This part closes the drive end of a 110 mm frame motor, carries its front bearing and bolts it to the machine. Distances are behind the machine's flat plate, on the shaft's axis.

- Machine: 85 mm pilot bore, at least 5 mm deep; four M8 threads on a 132 mm circle, on the diagonals. Nothing else may stand proud of the plate's plane.
- Shaft seal 20 x 40 x 7, around the plane of the plate.
- Bearing 6204 (47 mm outside), from 7 to 21 mm, held both ways. The shaft's retaining ring, 27 mm across, is fitted from the front.
- Housing: face at 20 mm, 103 H6 seat 5 mm deep, then 102 mm bore. M5 threads on a 113 mm circle at 60, 150, 240 and 330°, counterclockwise from the right, seen from the shaft's end. Outline 110 mm across, with four flat sides 70 mm wide and, between them, round corners 55 mm from the axis.
- Stator: face at 29 mm; stop it if it creeps. Its coil ends fill radii 33 to 47.5 mm, forward to 12.4 mm.

It passes on 20 N m, and 255 N from the bearing. Dust and oil mist; 6,000 a year.

A thick flange, a deep hub and precise seats, 6,000 times a year, suit gravity die casting in A356. The end faces carry 1.3 mm of stock, and the seats are turned.

The flange is 12.5 mm thick. The M5 screws sit in notches 7 mm deep and open to the edge; a 5 mm head on a 1.2 mm washer stays 0.8 mm below the plate. Four pockets between 5 mm diagonal ribs leave a 4 mm floor, where the casting would otherwise be 13 mm thick.

The bearing seat is 46.99 mm, for a tight outer ring, between a shoulder and a circlip groove. A 36 mm opening ahead of it lets the shaft's ring through before the seal goes in.

The spigot is 102.99 mm. It runs on as a 101.5 mm nose that ends 0.5 mm short of the stator, so it stops a creeping stack without holding the shield off its face.

The part in FreeCAD (millimetres):

```python
"""Front shield. z = 0 is the plane of the machine's plate, and z runs toward the shaft's end: distances behind the plate are negative.
x points right and y up, seen from the shaft's end."""

import math
import FreeCAD as App
import Part
from FreeCAD import Vector

FRAME = 110
BLOCK = 70  # width of each of the housing's four flat sides
CORNER_R = 55  # the recessed corners, which let the mounting bolts in
CORE_DRAFT = 3
STOCK = 1.3  # left on cast faces that are machined
CAST_R = 1.6  # inside corners
LEAD_IN = 0.5
FRONT_LENGTH = 20
FLANGE_T, FLANGE_R = 12.5, 4
FLANGE_EDGE, FLANGE_DRAFT = 0.7, 1.5
MOUNT_SQUARE = 93.3  # for M8 bolts on a 132 mm circle
MOUNT_HOLE, MOUNT_CHAMFER = 9, 0.7
PILOT_D, PILOT_H = 85, 4  # h8
POCKET_IN_R, POCKET_OUT_R = 25.5, 39
POCKET_DEPTH = 9
POCKET_CORNER, POCKET_RIB = 3.5, 5
CASE_SCREW_R, CASE_SCREW_ANGLE = 56.5, 60
CASE_HOLE = 5.5
NOTCH_W, NOTCH_DEPTH = 12.5, 7  # the case screws' heads stay under the mounting face on an as-cast floor
SEAL_OD = 40
SEAL_SEAT_DEPTH, SEAL_SHOULDER_D = 7.3, 36
FRONT_BEARING = (20, 47, 14, 28.6)  # 6204: bore, outside, width, inner ring
FRONT_BEARING_Z, BEARING_RELIEF_D = -7, 42
FRONT_BEARING_SEAT = FRONT_BEARING[1] - 0.01  # tight on the outer ring
CIRCLIP_T, CIRCLIP_PLAY = 1.75, 0.05  # DIN 472
CIRCLIP_GROOVE_D, CIRCLIP_GROOVE_W = 49.5, 1.85
FRONT_HUB_D, FRONT_HUB_Z = 55, -26.5
SHIELD_ROOM_D, FRONT_FLOOR_Z = 97, -9  # room for the coil ends
SPIGOT_H, SPIGOT_PLAY = 3.5, 0.01
NOSE_D, NOSE_GAP = 101.5, 0.5  # the front spigot runs on as the stator's stop
FRONT_SEAT_D = 103
WAIST_R = 50.5
STACK_FRONT_Z = -29
Z_AXIS = Vector(0, 0, 1)


def polar(radius, angle):
    return radius * math.cos(math.radians(angle)), radius * math.sin(math.radians(angle))


def turned(point, angle):
    c, s = polar(1, angle)
    return point[0] * c - point[1] * s, point[0] * s + point[1] * c


def slope(angle):
    return math.tan(math.radians(angle))


MOUNT_HOLES = [turned((MOUNT_SQUARE / 2, MOUNT_SQUARE / 2), 90 * k) for k in range(4)]
FRONT_SCREWS = [polar(CASE_SCREW_R, CASE_SCREW_ANGLE + 90 * k) for k in range(4)]
CIRCLIP_Z = FRONT_BEARING_Z - FRONT_BEARING[2]
CIRCLIP_FLANK_Z = CIRCLIP_Z - CIRCLIP_PLAY - CIRCLIP_T
NOSE_Z = STACK_FRONT_Z + NOSE_GAP


def line(a, b):
    return Part.LineSegment(a, b).toShape()


def arc(a, middle, b):
    return Part.Arc(a, middle, b).toShape()


def revolved(*points):
    """A closed outline of (radius, z), revolved about z."""
    corners = [Vector(r, 0, z) for r, z in points]
    return Part.Face(Part.makePolygon(corners + corners[:1])).revolve(Vector(0, 0, 0), Z_AXIS, 360)


def rounded_rectangle(width, height, radius, z):
    x, y = width / 2 - radius, height / 2 - radius
    edges = []
    ends = []
    for cx, cy, start in ((x, y, 0), (-x, y, 90), (-x, -y, 180), (x, -y, 270)):
        a, middle, b = [Vector(cx, cy, z) + Vector(*polar(radius, start + turn), 0) for turn in (0, 45, 90)]
        ends.append((a, middle, b))
    for k in range(4):
        edges.append(arc(*ends[k]))
        edges.append(line(ends[k][2], ends[(k + 1) % 4][0]))
    return Part.Wire(edges)


def drafted_block(width, height, radius, z, amount, angle):
    """A rounded rectangle extruded along z with its walls leaning in by the angle."""
    inset = abs(amount) * slope(angle)
    return Part.makeLoft([rounded_rectangle(width, height, radius, z),
                          rounded_rectangle(width - 2 * inset, height - 2 * inset, radius - inset, z + amount)], True, True)


def notch_outline(z, grow=0.0):
    """Round about the screw, and open toward +y."""
    r = NOTCH_W / 2 + grow
    a, b = Vector(-r, 0, z), Vector(r, 0, z)
    c, d = Vector(r, NOTCH_W, z), Vector(-r, NOTCH_W, z)
    return Part.Wire([arc(a, Vector(0, -r, z), b), line(b, c), line(c, d), line(d, a)])


def pocket_outline(z, inset=0.0):
    """The pocket on +x, between the ribs at 45 and -45 degrees."""
    corner = POCKET_CORNER - inset
    along, away = Vector(*polar(1, 45), 0), Vector(*polar(1, -45), 0)
    out_r, in_r = POCKET_OUT_R - POCKET_CORNER, POCKET_IN_R + POCKET_CORNER
    side = POCKET_RIB / 2 + POCKET_CORNER
    outer = along * math.sqrt(out_r ** 2 - side ** 2) + away * side
    inner = along * math.sqrt(in_r ** 2 - side ** 2) + away * side
    outer_way, inner_way = outer * (1 / out_r), inner * (1 / in_r)
    points = [
        outer + outer_way * corner,
        outer + (outer_way - away).normalize() * corner,
        outer - away * corner,
        inner - away * corner,
        inner - (inner_way + away).normalize() * corner,
        inner - inner_way * corner,
    ]
    p = [Vector(v.x, v.y, z) for v in points]
    q = [Vector(v.x, -v.y, z) for v in points]
    return Part.Wire([
        arc(q[0], Vector(POCKET_OUT_R - inset, 0, z), p[0]),
        arc(p[0], p[1], p[2]),
        line(p[2], p[3]),
        arc(p[3], p[4], p[5]),
        arc(p[5], Vector(POCKET_IN_R + inset, 0, z), q[5]),
        arc(q[5], q[4], q[3]),
        line(q[3], q[2]),
        arc(q[2], q[1], q[0]),
    ])


def cross_block(z, amount, edge=0.8):
    """The housing's envelope: four sides and four round corners."""
    inset = abs(amount) * slope(FLANGE_DRAFT)
    corners = Part.makeCone(CORNER_R - inset, CORNER_R, abs(amount), Vector(0, 0, z + amount))
    corners = corners.common(Part.makeBox(2 * WAIST_R, 2 * WAIST_R, 2 * FRONT_LENGTH, Vector(-WAIST_R, -WAIST_R, -2 * FRONT_LENGTH)))
    wide = drafted_block(FRAME, BLOCK, edge, z, amount, FLANGE_DRAFT)
    tall = drafted_block(BLOCK, FRAME, edge, z, amount, FLANGE_DRAFT)
    return corners.fuse(wide).fuse(tall).removeSplitter()


def front_shield_casting():
    face, back = STOCK, -FRONT_LENGTH - STOCK
    # Flange plate, parted at its back
    casting = drafted_block(FRAME, FRAME, FLANGE_R, -FLANGE_T, FLANGE_T + face, FLANGE_DRAFT)
    # Notches for the case screws, open to the edge
    notch = Part.makeLoft([notch_outline(-NOTCH_DEPTH), notch_outline(FLANGE_T - NOTCH_DEPTH, FLANGE_T * slope(CORE_DRAFT))], True, True)
    for k, (x, y) in enumerate(FRONT_SCREWS):
        casting = casting.cut(notch.rotated(Vector(0, 0, 0), Z_AXIS, 90 * k).translated(Vector(x, y, 0)))
    casting = casting.makeChamfer(FLANGE_EDGE + STOCK, [e for e in casting.Edges if e.BoundBox.ZMin > face - 0.01])
    # Collar, with the outline of the housing
    casting = casting.fuse(cross_block(-FLANGE_T, back + FLANGE_T))
    # Pilot in front, spigot and bearing hub behind
    pilot_r, spigot_r, spigot_z = PILOT_D / 2 + STOCK, FRONT_SEAT_D / 2 + 1, NOSE_Z - STOCK
    casting = casting.fuse(Part.makeCylinder(pilot_r, face + PILOT_H))
    casting = casting.fuse(Part.makeCylinder(spigot_r, -FLANGE_T - 2 - spigot_z, Vector(0, 0, spigot_z))).removeSplitter()
    floor_out = SHIELD_ROOM_D / 2 - (FRONT_FLOOR_Z - spigot_z) * slope(CORE_DRAFT)
    floor_in = FRONT_HUB_D / 2 + (FRONT_FLOOR_Z - FRONT_HUB_Z) * slope(CORE_DRAFT)
    room = revolved((FRONT_HUB_D / 2, spigot_z), (SHIELD_ROOM_D / 2, spigot_z), (floor_out, FRONT_FLOOR_Z),
                    (floor_in, FRONT_FLOOR_Z), (FRONT_HUB_D / 2, FRONT_HUB_Z - STOCK))
    room = room.makeFillet(CAST_R, [e for e in room.Edges if e.BoundBox.ZMin > FRONT_FLOOR_Z - 0.01])
    casting = casting.cut(room)
    # Four pockets between diagonal ribs
    top, floor = face + PILOT_H, PILOT_H - POCKET_DEPTH
    pocket = Part.makeLoft([pocket_outline(top), pocket_outline(floor, (top - floor) * slope(CORE_DRAFT))], True, True)
    pocket = pocket.makeFillet(CAST_R, [e for e in pocket.Edges if e.BoundBox.ZMax < floor + 0.01])
    for k in range(4):
        casting = casting.cut(pocket.rotated(Vector(0, 0, 0), Z_AXIS, 90 * k))
    return casting


seal_r, seat_r, spigot_r, nose_r = SEAL_OD / 2, FRONT_BEARING_SEAT / 2, (FRONT_SEAT_D - SPIGOT_PLAY) / 2, NOSE_D / 2
seal_z, spigot_z, groove_z = PILOT_H - SEAL_SEAT_DEPTH, -FRONT_LENGTH - SPIGOT_H, CIRCLIP_FLANK_Z + CIRCLIP_GROOVE_W
shield = front_shield_casting()
# Turned: face, pilot, seal seat, bearing seat, circlip groove, hub end, nose, spigot and collar face
shield = shield.cut(revolved(
    (FRAME, 0), (PILOT_D / 2, 0), (PILOT_D / 2, PILOT_H - LEAD_IN), (PILOT_D / 2 - LEAD_IN, PILOT_H),
    (seal_r + LEAD_IN, PILOT_H), (seal_r, PILOT_H - 2 * LEAD_IN), (seal_r, seal_z), (SEAL_SHOULDER_D / 2, seal_z),
    (SEAL_SHOULDER_D / 2, FRONT_BEARING_Z + 0.5), (BEARING_RELIEF_D / 2, FRONT_BEARING_Z + 0.5), (BEARING_RELIEF_D / 2, FRONT_BEARING_Z),
    (seat_r, FRONT_BEARING_Z), (seat_r, groove_z), (CIRCLIP_GROOVE_D / 2, groove_z), (CIRCLIP_GROOVE_D / 2, CIRCLIP_FLANK_Z), (seat_r, CIRCLIP_FLANK_Z),
    (seat_r, FRONT_HUB_Z + LEAD_IN), (seat_r + LEAD_IN, FRONT_HUB_Z), (FRONT_HUB_D / 2 + 2, FRONT_HUB_Z), (FRONT_HUB_D / 2 + 2, NOSE_Z),
    (nose_r - LEAD_IN, NOSE_Z), (nose_r, NOSE_Z + LEAD_IN), (nose_r, spigot_z - spigot_r + nose_r), (spigot_r, spigot_z),
    (spigot_r, -FRONT_LENGTH), (FRAME, -FRONT_LENGTH),
    (FRAME, -2 * FRONT_LENGTH), (0, -2 * FRONT_LENGTH), (0, 2 * PILOT_H), (FRAME, 2 * PILOT_H)))
mount_hole = revolved((0, 0), (MOUNT_HOLE / 2 + MOUNT_CHAMFER, 0), (MOUNT_HOLE / 2, -MOUNT_CHAMFER),
                      (MOUNT_HOLE / 2, -FRONT_LENGTH), (0, -FRONT_LENGTH))
for x, y in MOUNT_HOLES:
    shield = shield.cut(mount_hole.translated(Vector(x, y, 0)))
for x, y in FRONT_SCREWS:
    shield = shield.cut(Part.makeCylinder(CASE_HOLE / 2, 2 * FRONT_LENGTH, Vector(x, y, -2 * FRONT_LENGTH)))

result = shield
Part.show(result)
```
